Motors travel to customers with their key already in the shaft. Something must protect both on the way and then be thrown away or kept in a drawer.

- Shaft end: 12 mm across. A key 4 mm wide runs over the last 16 mm and stands up to 7.5 mm from the axis.
- Behind it, 17.5 mm from the tip, the shaft steps up to 14 mm. A boss 28 mm across begins 19 mm from the tip.
- It is pushed on by hand, without looking for the key.
- It should hold against a pull of about 20 N, yet come off without a tool.
- 400 a year, as cheap as can be.

Shaft and key together measure 6 + 7.5 = 13.5 mm across, and that is what the cap grips. Twelve ribs stand inside a thin tube, with 12.9 mm between opposite ones, a little less further in. The key spreads them, and the 1.8 mm wall springs oval.

At that radius the gaps between ribs are about 2.3 mm. A 4 mm key can't drop into one, so the cap works at any angle. The ribs begin with ramps 8 mm long that lead the shaft in. Pushed up to the boss, the cap grips over the last 7 mm or so. At the shaft's tip the ribs stand 12.78 mm apart, so the key spreads them by 0.72 mm. Taken as a plain ring 35 mm long, with a mean radius of 10.1 mm and E = 900 N/mm², the tube presses back with 0.72 × 900 × (35 × 1.8³ / 12) / (0.149 × 10.1³) = 72 N. At a friction of 0.25 on two sides that holds 36 N. The closed end roughly doubles it, to 72 N on a new cap.

With 13.4 mm between the ribs and a 1.1 mm wall, the key would spread them by only 0.22 mm, and the same sum would give 5 N even on a new cap, against the 20 N asked. HDPE slackens under steady strain: after some weeks on the shaft about a third of the 72 N is left, or 24 N. Both are estimates, still to be tested, the first also for whether a bare hand draws a new cap off, the second on caps that have sat over shaft and key for some weeks.

HDPE is cheap, tough and slippery enough to push on. At 400 a year the mould is most of the cost, so it has no slides. Draft is 0.5°, and the ribs thicken from 0.8 to 1.3 mm toward the closed end. The cap is 22 mm across and 35 mm long, and its closed end covers the tip.

The model, in FreeCAD:

```python
"""Shaft cap. Slips over shaft and key at any angle: the key is wider than the ribs' gaps, and the thin tube springs oval to grip.

Z runs from the closed end toward the mouth; with the cap against the boss, the shaft's tip stands at z = 16."""

import math
import FreeCAD as App
import Part
from FreeCAD import Vector

LEAD_IN = 0.5
SHAFT_D = 12
SHAFT_CAP_D = 22
SHAFT_CAP_H = 35
SHAFT_CAP_WALL = 1.8
CAP_RIBS, CAP_RIB_T, CAP_DRAFT = 12, 0.8, 0.5
CAP_GRIP, CAP_RAMP = 12.9, (23, 31)  # between the ribs at the foot of their ramps; 0.12 less at the shaft's tip


def chamfered(corners):
    """Corners (diameter, z) of a turned outline; a third number is that corner's chamfer."""
    points = []
    for k, (d, z, *size) in enumerate(corners):
        if not size:
            points.append((d, z))
            continue
        for other in (corners[k - 1], corners[(k + 1) % len(corners)]):
            share = size[0] / math.hypot((other[0] - d) / 2, other[1] - z)
            points.append((d + (other[0] - d) * share, z + (other[1] - z) * share))
    return points


def turned(*corners):
    points = [Vector(d / 2, 0, z) for d, z in chamfered(corners)]
    section = Part.Face(Part.makePolygon(points + points[:1]))
    return section.revolve(Vector(0, 0, 0), Vector(0, 0, 1), 360)


slope, (ramp_foot, ramp_top) = 2 * math.tan(math.radians(CAP_DRAFT)), CAP_RAMP
mouth, foot = SHAFT_CAP_D + slope * SHAFT_CAP_H / 2, SHAFT_CAP_D - slope * SHAFT_CAP_H / 2
wall = foot + slope * ramp_top - 2 * SHAFT_CAP_WALL


def rib_outline(z):
    """Outline of the rib on +x at height z; the draft widens it toward the closed end."""
    grow = slope / 2 * (ramp_top - z)
    x1, x2 = SHAFT_D / 2 - grow, foot / 2 - SHAFT_CAP_WALL / 2 + grow
    y = CAP_RIB_T / 2 + grow
    return Part.makePolygon([Vector(x1, -y, z), Vector(x2, -y, z), Vector(x2, y, z), Vector(x1, y, z), Vector(x1, -y, z)])


rib = Part.makeLoft([rib_outline(SHAFT_CAP_WALL / 2), rib_outline(ramp_top)], True, True)
bore = turned((0, 0), (CAP_GRIP - slope * ramp_foot, 0), (CAP_GRIP, ramp_foot), (wall + LEAD_IN, ramp_top), (0, ramp_top))
rib = rib.cut(bore).removeSplitter()
ribs = [rib.rotated(Vector(0, 0, 0), Vector(0, 0, 1), 360 / CAP_RIBS * k) for k in range(CAP_RIBS)]

cap = turned(
    (0, 0), (foot, 0, LEAD_IN), (mouth, SHAFT_CAP_H), (mouth - 2 * SHAFT_CAP_WALL, SHAFT_CAP_H),
    (foot - 2 * SHAFT_CAP_WALL, SHAFT_CAP_WALL, LEAD_IN), (0, SHAFT_CAP_WALL))

result = cap.multiFuse(ribs).removeSplitter()
Part.show(result)
```
